- Purpose: hold two steel plates of a track frame exactly 100 apart where a support arm is bolted on.
- Each plate is 5 thick with a 13 hole; the holes are in line.
- One M12 screw passes the outer plate, this part and the inner plate, and ends in the arm. It is tightened to about 30 kN.
- The arm pulls along the screw with up to 2.8 kN when the robot is loaded.
- Mud, water and stones get between the plates. Mass counts.
- Nothing else stands within 40 of the screw's axis.
- Quantity: 20 a year.

This is a compression piece round a screw, so a thick tube does the whole job. Its length sets the plates' distance: 100, with both ends faced square.

The bore is 13, the same clearance as in the plates, so the M12 screw finds its way through all three. At 30 outside diameter the section is π / 4 × (30² − 13²) = 574 mm², and 30 kN of clamping gives 52 MPa. That is low for 6061-T6, so aluminium can replace steel at a third of the mass. The 30 face also spreads the clamp load on the plate well beyond the hole. The arm's 2.8 kN is under a tenth of the preload, so the joint stays shut.

Round bar is drilled from both ends, because a 13 drill wanders over 100, then faced to length. The outer edges have 0.5 chamfers. Powder coating keeps mud off the outside. The two end faces are masked: about 0.08 of powder on each would make the post 100.16 long, and would creep under the clamp load and slacken the screw. A film of grease keeps water out where the bare ends meet steel.

The part in CadQuery (millimetres):

```python
"""Frame post."""

import cadquery as cq

clear = {3: 3.4, 4: 4.5, 5: 5.5, 6: 6.6, 8: 9, 10: 11, 12: 13}
lead_in = 0.5
plate_u = 50
post_d = 30


def make_frame_post():
    return (
        cq.Workplane("XY")
        .cylinder(2 * plate_u, post_d / 2)
        .faces("|Z")
        .edges()
        .chamfer(lead_in)
        .faces(">Z")
        .workplane(origin=(0, 0, 0))
        .hole(clear[12])
    )


result = make_frame_post()
```
